Four like wheels carry the two toothed tracks of a pool robot. Inside each one, gears take power in or out. Distances are from the wheel's axis and the track's mid-plane, outward positive, in mm.

- Track: 38 wide, inner face at radius 62.5. Teeth 3 high, 4.4 wide at the root; 50 go round the wheel. A central guide rib, 3 wide, is as high as the teeth.
- Motor pinion: 12 teeth, module 2, 20°, axis 42 off centre. Brush gear: 16 teeth, 38 off centre. Both lie between -19.5 and -7.5.
- Bush: 23 outside, body from -15.7 to +4.3, flange inward.
- Retainer: a fixed disc, 32 across, from +4.7 to +7.4, keeps the wheel on its axle. Hub and ribs must clear it.
- Cap: seats at +14.5. Four arms, 12 wide, at radii 47 to 49, catch behind a face at -1.5.
- Peak torque 5.4 N m; the track pulls radially with up to 85 N.
- Grit and chlorinated water. 80,000 a year.

Both centre distances ask for the same internal gear: 12 + 42 = 54 teeth and 16 + 38 = 54. So one ring serves pinion and brush gear, and all four wheels come from one mould. At the peak each tooth carries 5.4 / 0.054 = 100 N.

PBT with 30% glass is stiff and takes up little water, so the teeth keep their size.

A 3 mm web on the mid-plane divides the wheel. The ring gear opens inward and the cap's recess outward, and the mould parts at the web. Outside are 50 cogs, with a 3.6 groove for the track's guide rib, formed by two flat slides. Between gear and cogs the rim is about 2.3 at its thinnest.

The hub grips the bush over 14 mm of its 20 mm body, with a lead-in at each end. Eight ribs run from hub to rim. Out to 17 from the axis they stay down at +3.3, and the hub ends at +4.3, so both clear the retainer; from there the ribs rise to +14.5 at the rim as the cap's seat. Four slots in the web take the cap's arms, and four windows between them let water and grit out.

The part in build123d (millimetres):

```python
"""Wheel. Its axis is z, outward positive, counted from the robot's middle: the track's mid-plane is at z = 188.5."""

import math
from build123d import *

DRAFT = 0.6
ROOT_R = 0.7
PRESS = 0.08  # by which a moulded seat is smaller than what goes into it
TRACK_X0, TRACK_X1 = 169.5, 207.5
TRACK_MID = (TRACK_X0 + TRACK_X1) / 2
BELT_IN = 62.5
COG_TIP = 59.5
WHEEL_COGS = 50
WEB, GUIDE = 3, 3  # the wheel's web; the rib inside the track that runs in the wheel's groove
WHEEL_X0 = 170
WHEEL_X1 = 206.5
HUB_X0 = 172.8
HUB_X1 = 192.8
CAP_SEAT, CAP_ARMS, CAP_ARM_R, CAP_ARM_W = 203, 4, 49, 12
MODULE = 2
RING_TEETH = 54
BACKLASH = 0.3


def tan(degrees):
    return math.tan(math.radians(degrees))


def polar(radius, degrees):
    return radius * math.cos(math.radians(degrees)), radius * math.sin(math.radians(degrees))


def rect(u0, u1, v0, v1, radius=0):
    return [(u0, v0, radius), (u1, v0, radius), (u1, v1, radius), (u0, v1, radius)]


def outline(corners, grow=0.0, w=0.0):
    """A closed wire at height w through corners (u, v) or (u, v, radius), moved outward by grow."""
    points = [Vector(c[0], c[1], w) for c in corners]
    sense = math.copysign(1, sum(a.X * b.Y - b.X * a.Y for a, b in zip(points, points[1:] + points[:1])))
    bends = []
    for k, (point, corner) in enumerate(zip(points, corners)):
        come, go = (point - points[k - 1]).normalized(), (points[(k + 1) % len(points)] - point).normalized()
        point = point + (come + go).cross(Vector(0, 0, sense)) * (grow / (1 + come.dot(go)))
        turn = math.atan2(come.cross(go).Z, come.dot(go))
        if len(corner) > 2 and corner[2]:
            radius = max(corner[2] + grow * math.copysign(1, turn * sense), 0.3)
            leg = radius * abs(math.tan(turn / 2))
            bends.append((point - come * leg, point + (go - come).normalized() * (math.hypot(radius, leg) - radius), point + go * leg))
        else:
            bends.append((point,))
    edges = []
    for bend, following in zip(bends, bends[1:] + bends[:1]):
        edges += [Edge.make_three_point_arc(*bend)] if len(bend) > 1 else []
        edges.append(Edge.make_line(bend[-1], following[0]))
    return Wire(edges)


def tapered(face, w0, w1, draft):
    """A face at height w0 extruded to w1, narrowing on the way by the draft."""
    way = Vector(0, 0, math.copysign(1, w1 - w0))
    solid = Solid.extrude(face, way * abs(w1 - w0))
    sides = [f for f in solid.faces() if abs(f.normal_at().Z) < 0.5]
    return solid.draft(sides, Plane((0, 0, w0), z_dir=way), draft) if draft else solid


def prism(corners, w0, w1, draft=0.0, grow=0.0, on=Plane.XY):
    """An outline extruded from w0 to w1 along the normal of a plane, narrowing on the way by the draft."""
    return tapered(Face(outline(corners, grow, w0)), w0, w1, draft).moved(on.location)


def peg(d, w0, w1, at=(0, 0), draft=DRAFT, on=Plane.XY):
    """A round boss or core pin, d across at w0 and narrowing toward w1."""
    base, high = Plane((at[0], at[1], w0), z_dir=(0, 0, w1 - w0)), abs(w1 - w0)
    return (Solid.make_cone(d / 2, d / 2 - high * tan(draft), high, base) if draft else Solid.make_cylinder(d / 2, high, base)).moved(on.location)


def bore(d, w0, w1, at=(0, 0), on=Plane.XY):
    return peg(d, w0, w1, at, 0, on)


def turned(corners):
    """A section of corners (radius, height) turned about the z axis."""
    return Solid.revolve(Face(outline(corners)).moved(Plane.XZ.location), 360, Axis.Z)


def rib(a, b, thick, w0, w1, on=Plane.XY):
    """A drafted rib from point a to point b, thick at its root w0."""
    side = Vector(b[1] - a[1], a[0] - b[0]).normalized() * (thick / 2)
    return prism([(p[0] + s * side.X, p[1] + s * side.Y) for p, s in ((a, 1), (b, 1), (b, -1), (a, -1))], w0, w1, DRAFT, on=on)


def corners_of(part, side=1):
    """The sharp edges of a body: those inside its corners (1), or outside them (-1)."""
    faces, found = {}, []
    for face in part.faces():
        for edge in face.edges():
            other = faces.setdefault(edge, face)
            if other != face and side * face.normal_at(edge @ 0.5).cross(edge % 0.5).dot(other.normal_at(edge @ 0.5)) > 0.6:
                found.append(edge)
    return ShapeList(found)


def gear_face(teeth, tip, root, play, w):
    """Involute teeth at 20 degrees, the first along +u; play thins each tooth."""
    pitch = MODULE * teeth / 2
    base = pitch * math.cos(math.radians(20))

    def half(radius):
        roll = math.acos(min(base / radius, 1))
        return math.degrees((math.pi * MODULE / 2 - play) / (2 * pitch) + tan(20) - math.radians(20) - math.tan(roll) + roll)

    low, edges = max(base, root), []
    for k in range(teeth):
        middle = 360 * k / teeth
        rise, fall = ([(*polar(r, middle + s * half(r)), w) for r in (root, low, (low + tip) / 2, tip)] for s in (-1, 1))
        edges += [Edge.make_line(*rise[:2])] if low > root else []
        edges += [Edge.make_three_point_arc(*rise[1:]), Edge.make_line(rise[3], fall[3]), Edge.make_three_point_arc(*fall[:0:-1])]
        edges += [Edge.make_line(fall[1], fall[0])] if low > root else []
        edges.append(Edge.make_line(fall[0], (*polar(root, middle + 360 / teeth - half(root)), w)))
    return Face(Wire(edges))


def cog_wheel(w):
    """The wheel's outline, with a gap for each of the track's teeth."""
    corners = []
    for k in range(WHEEL_COGS):
        gap = 90 + 360 * k / WHEEL_COGS
        corners += [polar(r, gap + math.degrees(side / r)) for r, side in ((BELT_IN, -2.3), (COG_TIP - 0.3, -1.4), (COG_TIP - 0.3, 1.4), (BELT_IN, 2.3))]
    return Face(outline(corners, 0, w))


RING_ROOT = MODULE * (RING_TEETH / 2 + 1.25)
GROOVE = (TRACK_MID - GUIDE / 2 - 0.3, TRACK_MID + GUIDE / 2 + 0.3)

web0, web1 = TRACK_MID - WEB / 2, TRACK_MID + WEB / 2
with BuildPart() as wheel:
    add([tapered(cog_wheel(side), side, end, DRAFT) for side, end in zip(GROOVE, (WHEEL_X0, WHEEL_X1))] + [bore(2 * COG_TIP - 1.4, *GROOVE)])
    ring = gear_face(RING_TEETH, RING_ROOT, MODULE * (RING_TEETH / 2 - 0.7), -BACKLASH / 2, web0)
    add([tapered(ring, web0, WHEEL_X0 - 1, -DRAFT), peg(2 * RING_ROOT - 0.4, web1, WHEEL_X1 + 1, draft=-DRAFT)], mode=Mode.SUBTRACT)
    add([peg(28.6, HUB_X0, web0, draft=-DRAFT), peg(28.6, HUB_X1, web1, draft=-DRAFT)])
    with PolarLocations(0, CAP_ARMS):
        add([rib((9.5, s * 8.5), (RING_ROOT, s * 8.5), 2, web1, CAP_SEAT) - prism([(0, HUB_X1 - 1), (17, HUB_X1 - 1), (49, CAP_SEAT + 1), (0, CAP_SEAT + 1)], -20, 20, on=Plane.XZ) for s in (-1, 1)])
    fillet([edge for edge in corners_of(wheel.part) if math.hypot(edge.position_at(0).X, edge.position_at(0).Y) < RING_ROOT and (edge.is_closed or edge.center().Z > TRACK_MID)], ROOT_R)  # not the gear's teeth
    with PolarLocations(0, CAP_ARMS):
        add(prism(rect(CAP_ARM_R - 4.2, CAP_ARM_R + 0.15, -CAP_ARM_W / 2 - 0.3, CAP_ARM_W / 2 + 0.3), web0 - 1, web1 + 1), mode=Mode.SUBTRACT)
        add(prism([(14, 14, 3), (47, 14, 5), (38, 38, 24), (14, 47, 5)], web0 - 1, web1 + 1), mode=Mode.SUBTRACT)  # window between two spokes
    seat = (23 - PRESS) / 2  # of the 20 x 23 bush, with a lead-in at each end
    add(turned([(0, HUB_X0), (12, HUB_X0), (11.9, HUB_X0 + 2.4), (seat, HUB_X0 + 3), (seat, HUB_X1 - 3), (11.9, HUB_X1 - 2.4), (12, HUB_X1), (0, HUB_X1)]), mode=Mode.SUBTRACT)

result = wheel.part
```
